- Carries the bearing on one side of a robot wrist that tilts in a fork. The drive on the other side locates the wrist endwise.
- Datum: pitch axis and the fork cheek's outer face, outward positive.
- Cheek: 45 mm bore, four M3 threads on a 54 mm circle at 45 degrees.
- Bearing: 25 x 37 x 7 mm, in a seat that starts at +1 mm. Its inner ring slides on the wrist's 25 mm journal, which starts from a 28 mm shoulder at +1 mm and ends at +9.
- Screw heads on the wrist turn inside the bore, 39.5 mm across, up to 0 mm. The 42 mm flange under them turns up to -3 mm.
- A belt pulley's teeth turn from +11 mm outward. Its 10.5 mm nose reaches in to +9 mm.
- Radial load about 150 N in work, and about 1.1 kN if the wrist hits its end stop.
- Greased bearing, dry air. 400 a year.

The cap must hold the bearing true to the cheek's bore, so it is a turned part with both fits on one axis. The loads are small, and 6061 is light and quick to turn.

A 44.97 mm pilot enters the cheek by 2 mm. After the chamfers about 1.3 mm bears, so a crash gives 1,100 / (45 x 1.3) = 19 MPa. A 62 mm flange, 4 mm thick, takes the four M3 screws.

The bearing's outer ring is pressed into a 36.988 mm bore. From +1 mm to the 33 mm lip this seat is 7.3 mm deep, 0.3 mm more than the bearing's width. At +1 mm the inner ring would touch the wrist's shoulder, and the pressed bearing could push the wrist endwise as the screws draw up. So the bearing must be pressed home against the lip: its inner face then lies at +1.3 mm, 0.3 mm off the shoulder. Ahead of it the bore widens to 41 mm and clears the turning screw heads by 0.75 mm. The cap ends at +10 mm, 1 mm short of the pulley's teeth, and the nose turns inside the lip.

CAD program (CadQuery, mm):

```python
"""Wrist bearing cap. z runs outward along the pitch axis from the wrist's centre; the cheek's outer face lies at z = 51."""

import cadquery as cq

PLAY = 0.03  # off a pilot that slips into a bored seat
HOUSED = 0.012
CLEAR = {3: 3.4}

INNER_CIRCLE, CAP_SCREWS = 54, 4
B6805 = (25, 37, 7, 28.8)
FORK_WEB = 51
CHEEK_BORE = 45
OUTER_BEARING = 60


def outline_of(steps, sign=1, edge=0.3):
    """The (r, z) line of a stepped outside (sign 1) or bore (sign -1), with its free edges broken."""
    start, (d, _) = steps[0], steps[1]
    points = [(d / 2 - sign * edge, start), (d / 2, start + edge)]
    for (a, z), (b, _) in zip(steps[1:], steps[2:]):
        if sign * (b - a) > 0:
            points += [(a / 2, z), (b / 2 - sign * edge, z), (b / 2, z + edge)]
        else:
            points += [(a / 2, z - edge), (a / 2 - sign * edge, z), (b / 2, z)]
    d, end = steps[-1]
    return points + [(d / 2, end - edge), (d / 2 - sign * edge, end)]


CHEEK_FLANGE = FORK_WEB + 4
SUPPORT, SUPPORT_FLOAT = FORK_WEB + 1, 0.3  # start of the bearing's seat, level with the wrist's shoulder; the bearing's play from it, as the drive alone locates the wrist endwise
outside = [FORK_WEB - 2, (CHEEK_BORE - PLAY, FORK_WEB), (62, CHEEK_FLANGE), (46, OUTER_BEARING + 1)]
inside = [FORK_WEB - 2, (41, SUPPORT), (B6805[1] - HOUSED, SUPPORT + B6805[2] + SUPPORT_FLOAT), (33, OUTER_BEARING + 1)]

hole = CLEAR[3]

screw_holes = (
    cq.Workplane("XY", origin=(0, 0, FORK_WEB - 2))
    .polarArray(INNER_CIRCLE / 2, 45, 360, CAP_SCREWS)
    .circle(hole / 2)
    .extrude(OUTER_BEARING + 1 - (FORK_WEB - 2))
)

result = (
    cq.Workplane("XZ")
    .polyline(outline_of(outside) + outline_of(inside, -1)[::-1])
    .close()
    .revolve(360, (0, 0, 0), (0, 1, 0))
    .cut(screw_holes)
)
```
